The hip of a running robot is a polished steel ball in a socket. This part is the bearing surface between ball and pelvis. Depths count from the plane through the ball's centre.

- Ball: 32 mm, nickel-plated, moving dry at up to 500 degrees per second. A run is only a few steps, about 5 seconds in all; then the robot hangs from its cords.
- Load: up to 6 kN into the socket, as much as 48 degrees off its axis.
- Pelvis: a printed nylon recess of 53.8 mm diameter with its floor at 2.5 mm. Inside it, a 38 mm pocket goes down to 19.5 mm, with a 6 mm chamfer round its floor. The print is true to 0.25 mm.
- A retaining ring of 53 mm lies on the centre plane. Its eight M3 screws go on into the pelvis, on a 46 mm circle at 24 and 54 degrees either side of one diameter, at both ends.
- The part must not turn, and must be replaceable. Two are needed a year.

Dry running against steel suggests acetal, which slides well without grease and turns cleanly from bar.

The inside is a half sphere of 32.1 mm, 0.1 mm over the ball. At the pole a 10 mm hole goes right through, as no load is wanted there. Along the axis that leaves 726 mm²: 6,000 / 726 = 8 MPa; 48 degrees off it, about 10.

At 500 degrees per second the ball slides at 0.14 m/s. With 10 MPa that makes 1.4 MPa·m/s, while dry acetal bears only about 0.1 in steady running. The cup therefore suits short runs alone. Even at full load and speed throughout, with a friction of 0.3, the heat is 0.3 × 6,000 × 0.14 = 250 W; 5 seconds of it warm the ball's 130 g of steel by some 20 degrees. It must cool between runs.

A printed pocket is too rough to back a thin cup evenly. The body is therefore 37 mm across and 19 mm deep, 0.5 mm smaller all round than the pocket, and is bedded in epoxy. Waxed first, it can be drawn out again.

A flange of 53 × 2.5 mm fills the recess up to the retaining ring. The ring's eight screws pass through 3.4 mm holes in it, which clamps the cup and keeps it from turning. Turning and boring need one chucking; the holes follow in a jig.

The part in FreeCAD (millimetres):

```python
"""Socket cup. The ring's screws pass through its flange, and so key and clamp it"""

import math
import FreeCAD as App
import Part
from FreeCAD import Vector

BALL_D = 32
BALL_PLAY = 0.1
CUP_D = 37
CUP_DEPTH = 19
CUP_CHAMFER = 6
CUP_RELIEF_D = 10
CUP_FLANGE_T = 2.5
RING_D = 53
RING_CIRCLE = 46
RING_SCREW_TURNS = (-54, -24, 24, 54)


def polar(radius, degrees, centre=(0, 0)):
    return (centre[0] + radius * math.cos(math.radians(degrees)), centre[1] + radius * math.sin(math.radians(degrees)))


HALF_RING_HOLES = [polar(RING_CIRCLE / 2, turn) for turn in RING_SCREW_TURNS]
RING_HOLES = [(way * x, way * y) for way in (1, -1) for x, y in HALF_RING_HOLES]


def cup_back(grow=0):
    """Radius and depth of the cup behind its flange, or of the pocket that it is bedded in."""
    r, depth = CUP_D / 2 + grow, CUP_DEPTH + grow
    return [(r, CUP_FLANGE_T), (r, depth - CUP_CHAMFER), (r - CUP_CHAMFER, depth), (0, depth)]


SOCKET_R = (BALL_D + BALL_PLAY) / 2

points = [Vector(r, 0, -z) for r, z in ((0, 0), (RING_D / 2, 0), (RING_D / 2, CUP_FLANGE_T), *cup_back())]
profile = Part.Face(Part.makePolygon(points + points[:1]))
cup = profile.revolve(Vector(0, 0, 0), Vector(0, 0, 1), 360)
cup = cup.cut(Part.makeSphere(SOCKET_R))
cup = cup.cut(Part.makeCylinder(CUP_RELIEF_D / 2, CUP_DEPTH, Vector(0, 0, -CUP_DEPTH)))  # the pole carries no load
for x, y in RING_HOLES:
    cup = cup.cut(Part.makeCylinder(1.7, CUP_DEPTH, Vector(x, y, -CUP_DEPTH)))

result = cup
Part.show(result)
```
